We need a hub that joins a drive wheel to its gearmotor in an indoor serving robot. Measure from the gearhead's face, outward along the axle.

- The shaft is 10 mm in diameter and ends at 32 mm. Its 4 mm wide key runs from 7 to 27 mm and its top lies 6.5 mm from the axis.
- A fixed plate fills the first 5 mm.
- The wheel has a 35 mm bore and an 8 mm web whose inner face lies at 20 mm, with four 5.5 mm holes on a 47 mm circle.
- A 20 x 32 x 7 mm ball bearing, from 52 to 59 mm, carries the outer end. Its inner ring is 23.8 mm across. Its cover begins at 61 mm.

The wheel must come off outward with the bearing still in place. It carries up to 320 N, and the torque peaks at 4.4 N m. Make 240 a year.

The shaft, wheel and bearing must share one axis, so I turn the hub from C45 bar and broach the keyway. It starts at 6 mm, 1 mm clear of the plate.

- A 58 x 6 mm flange puts its face at 20 mm for the web and has four M5 threads. A 34.95 mm spigot centres the wheel.
- Everything outside the spigot is slimmer than the wheel's bore, and so is the 32 mm bearing, so the wheel slides off over both.
- The neck is 23 mm, just under the inner ring's 23.8 mm, so its shoulder touches only that ring. The journal is 20.01 mm for a light press fit.
- The peak torque puts 4.4 / 0.005 = 880 N on the key. Over 16 x 1.5 mm that is 37 MPa, which is easy for C45.
- Only the first 28 mm is bored to 10 mm, as the shaft ends 26 mm in. Beyond that the bore opens to 15 mm.
- An M4 set screw in the 26 mm collar presses on the key and stops the hub from creeping outward.

The model, in CadQuery:

```python
"""Wheel hub. z = 0 is its inner end, 6 mm outward of the gearhead's face.

HUB_X and BEARING_X are measured from the robot's middle, where that face lies at 176 mm."""

import math
import cadquery as cq

SIDES = (1, -1)
WHEEL_BORE = 35
WHEEL_PCD = 47
SHAFT_D = 10
KEYWAY_TO = 6.8
BEARING_BORE = 20
BEARING_W = 7
BEARING_X = 228
HUB_X, HUB_COLLAR_D, HUB_COLLAR, HUB_FLANGE_D, HUB_FLANGE, HUB_KEYED, HUB_RELIEF_D, HUB_PLAY = 182, 26, 8, 58, 6, 28, 15, 0.05
HUB_SPIGOT, HUB_NECK_D = 10, 23
HUB_JOURNAL = BEARING_BORE + 0.01
HUB_SHOULDER = BEARING_X - HUB_X
HUB_L = HUB_SHOULDER + BEARING_W


def corners(x, y):
    return [(a * x, b * y) for a in SIDES for b in SIDES]


PARALLEL_KEY_B = 4  # width
WHEEL_BOLTS = corners(*[WHEEL_PCD / 2 * math.sqrt(0.5)] * 2)
EDGE = 0.5  # lead-in chamfer

hub = (
    cq.Workplane("XY")
    .circle(HUB_COLLAR_D / 2).extrude(HUB_COLLAR)
    .faces(">Z").workplane().circle(HUB_FLANGE_D / 2).extrude(HUB_FLANGE)
    .faces(">Z").workplane().circle((WHEEL_BORE - HUB_PLAY) / 2).extrude(HUB_SPIGOT)
    .faces(">Z").edges().chamfer(EDGE)
    .faces(">Z").workplane().circle(HUB_NECK_D / 2).extrude(HUB_SHOULDER - HUB_COLLAR - HUB_FLANGE - HUB_SPIGOT)
    .faces(">Z").workplane().circle(HUB_JOURNAL / 2).extrude(BEARING_W)
    .faces(">Z").edges().chamfer(EDGE)
    .faces(">Z").workplane().hole(SHAFT_D)
    .faces("<Z").edges().chamfer(EDGE)
    .faces(">Z").workplane().hole(HUB_RELIEF_D, HUB_L - HUB_KEYED)
)
keyway = cq.Workplane("XY").box(KEYWAY_TO, PARALLEL_KEY_B, HUB_KEYED, centered=(False, True, False))
# set screw on the key
set_screw = cq.Workplane("YZ", origin=(0, 0, HUB_COLLAR / 2)).circle(2).extrude(HUB_COLLAR_D)
bolts = cq.Workplane("XY").pushPoints(WHEEL_BOLTS).circle(2.5).extrude(HUB_L)

result = hub.cut(keyway).cut(set_screw).cut(bolts)
```
